Design the toothed middle disc of a track wheel for an outdoor robot. It is sandwiched between two side discs and drives, or is driven by, a belt.

Datum: wheel axis, angles from one radius.
- Belt: inner face runs at 83 mm radius. Teeth are 13 mm wide across the belt, 13 long at the root and 7 high, with 20° flanks; eleven to a turn, the first at 65.56°.
- Guide blocks on the belt leave a gap of 14 mm for the disc.
- Hub: 47.8 mm across, passes through the middle.
- Six clamping sleeves, 6 mm across, on a 58.5 mm radius, from 85° every 60°.
- Side discs have three openings centred at 85°, 205° and 325°, each bounded by a chord 28 mm from the axis and an arc of 52 mm radius, with 6 mm corners. Keep these open.
- Drive torque: 14.8 N m peak. Wheel load: 780 N.
- Mud, rain, −10 to 45 °C.
- 80 a year.

Torque sets the tooth load: 14.8 N m at about 80 mm, halfway up a tooth, is 185 N. Even on a single tooth, 13 × 7 mm, that is 2.0 MPa, which HDPE carries. The material also needs no coating against mud and water.

Routing from 13 mm sheet avoids a mould and leaves 0.5 mm a side between the guide blocks. The pockets are 15 mm wide at the rim and 9.5 deep, with 22° flanks. A tooth has 1 mm a side at its root and 2.5 mm under its tip, so it can swing in and out. The pocket corners have a 3.5 mm radius, which a small cutter can reach.

The bore is 48 mm, and the three openings match the side discs. Spokes about 16 mm wide remain between them. Six 6 mm holes take the sleeves, which share the torque at about 42 N each.

CAD program (CadQuery, mm):

```python
"""Cog disc."""

import math
import cadquery as cq

SLEEVES = {4: (6, 8.5), 5: (8, 11.5)}
CLEAT_PITCH = 48.6
COG_TEETH = 11
FIRST_CLEAT = 12
FIRST_LUG = FIRST_CLEAT + CLEAT_PITCH / 2
DISC_T = 13
COG_R = 83
POCKET_W, POCKET_DEPTH, POCKET_FLANK, POCKET_R = 15, 9.5, 22, 3.5  # clears a tooth all the way in and out
WINDOWS, WINDOW_IN, WINDOW_OUT, WINDOW_CORNER, WINDOW_ANGLE = 3, 28, 52, 6, 85
RIM_BOLT_R = 58.5
RIM_BOLTS = 6
HUB_D = 48


def polar(radius, angle):
    return radius * math.cos(math.radians(angle)), radius * math.sin(math.radians(angle))


def ring_of(radius, count, start=0):
    return [polar(radius, start + k * 360 / count) for k in range(count)]


RIM_SCREWS = ring_of(RIM_BOLT_R, RIM_BOLTS, WINDOW_ANGLE)
POCKET_ANGLE = 90 - FIRST_LUG / CLEAT_PITCH * 360 / COG_TEETH


def tooth_outline(width, flank, depth, over):
    """A tooth, or its pocket, that hangs from y = 0 and runs on a little over it."""
    lean = math.tan(math.radians(flank))
    side = [(width / 2 - depth * lean, -depth), (width / 2 + over * lean, over)]
    return side + [(-x, y) for x, y in reversed(side)]


def wheel_window():
    half = math.sqrt(WINDOW_OUT**2 - WINDOW_IN**2)
    return (
        cq.Workplane("XY")
        .moveTo(WINDOW_IN, -half)
        .threePointArc((WINDOW_OUT, 0), (WINDOW_IN, half))
        .close()
        .extrude(DISC_T)
        .edges("|Z")
        .fillet(WINDOW_CORNER)
    )


def cog_pocket():
    points = [(y, x) for x, y in reversed(tooth_outline(POCKET_W, POCKET_FLANK, POCKET_DEPTH, 2))]
    return (
        cq.Workplane("XY")
        .polyline(points)
        .close()
        .extrude(DISC_T)
        .edges("|Z and <X")
        .fillet(POCKET_R)
    )


window = wheel_window().val()
pocket = cog_pocket().val()

windows = (
    cq.Workplane("XY")
    .polarArray(0, WINDOW_ANGLE, 360, WINDOWS)
    .eachpoint(lambda loc: window.moved(loc))
)
pockets = (
    cq.Workplane("XY")
    .polarArray(COG_R, POCKET_ANGLE, 360, COG_TEETH)
    .eachpoint(lambda loc: pocket.moved(loc))
)

disc = (
    cq.Workplane("XY")
    .circle(COG_R)
    .circle(HUB_D / 2)
    .pushPoints(RIM_SCREWS)
    .circle(SLEEVES[4][0] / 2)
    .extrude(DISC_T)
    .cut(pockets)
    .cut(windows)
)

result = disc
```
